A servo motor drives a spur gear through this pinion. Distances are from the motor's mounting face.

The motor shaft is 19 mm in diameter and 40 long, with a 6 × 6 × 20 key centred at 28. The gear has 70 teeth, module 1.25, pressure angle 20 degrees; it lies from 29 to 43, with its axis 61.25 mm from the motor's. We need a 2.5:1 reduction. The pinion is fixed to the motor first, then both go in together through a 40 mm hole in a 16 mm mounting plate. Behind the plate there is a 44 mm bore to a depth of 55.

Torque is 2.4 Nm running and 3.2 Nm when the motor's brake holds, in both directions, up to 5,000 rpm in oil. There are two in each table, so 600 a year.

The ratio and centre distance give 28 teeth, 37.5 mm over the tips, which passes the 40 mm hole with 1.25 mm all round.

The teeth run from 28 to 44, 1 mm past the gear at each end, so a small error in setting loses no contact. At 3.2 Nm the tooth force is 3.2 / 0.0175 = 183 N, about 30 MPa at the tooth root. Wear matters more than strength, hence 31CrMoV9, hobbed and then nitrided, which needs no quench that would distort the teeth.

A plain 31 mm hub reaches back towards the motor, to 12 mm from its face. It lengthens the grip on the shaft to 28 mm and gives room for an M5 set screw, a quarter turn from the keyway, that stops the pinion creeping along. The hub stays below the tooth roots, so the hob runs out freely. The bore is ground last.

CAD program (CadQuery, mm):

```python
"""Pinion. Z runs along its axis towards the motor, whose mounting face is at Z = 151."""

from math import acos, cos, degrees, pi, radians, sin, tan
import cadquery as cq

MODULE = 1.25
PINION_TEETH = 28
BACKLASH = 0.03
GEAR_KEY = (6, 6, 20, 3.5, 2.8)
PINION_Z = (107, 123, 139)
SET_SCREW_Z = 132
MOTOR_SHAFT = 19


def polar(r, angle):
    return r * cos(radians(angle)), r * sin(radians(angle))


def gear_outline(teeth, z):
    """Involute teeth of 20 degrees."""
    pitch_r, pressure = MODULE * teeth / 2, radians(20)
    flank = []
    for r in (pitch_r - 1.25 * MODULE, pitch_r, pitch_r + MODULE):
        roll = acos(min(pitch_r * cos(pressure) / r, 1))
        flank.append((r, degrees((pi / 2 - BACKLASH / MODULE) / teeth + tan(pressure) - pressure - tan(roll) + roll)))
    root_r, root_angle = flank[0]
    outline = cq.Workplane("XY", origin=(0, 0, z)).moveTo(*polar(root_r, -root_angle))
    for i in range(teeth):
        rise, fall, following = [[polar(r, 360 * k / teeth + s * a) for r, a in flank] for k, s in ((i, -1), (i, 1), (i + 1, -1))]
        outline = (
            outline.threePointArc(rise[1], rise[2])
            .lineTo(*fall[2])
            .threePointArc(fall[1], fall[0])
            .lineTo(*following[0])
        )
    return outline.close()


start, hub, end = PINION_Z

keyway = cq.Workplane("XY", origin=(0, 0, start)).box(
    MOTOR_SHAFT / 2 + GEAR_KEY[4], GEAR_KEY[0], end - start, centered=(False, True, False)
)
set_screw = cq.Workplane("XZ", origin=(0, 0, SET_SCREW_Z)).circle(5 / 2).extrude(-MOTOR_SHAFT)

pinion = (
    gear_outline(PINION_TEETH, start)
    .extrude(hub - start)
    .faces(">Z")
    .workplane()
    .circle(15.5)
    .extrude(end - hub)
    .faces(">Z")
    .workplane()
    .hole(MOTOR_SHAFT)
    .cut(keyway)
    .cut(set_screw)
)

result = pinion
```
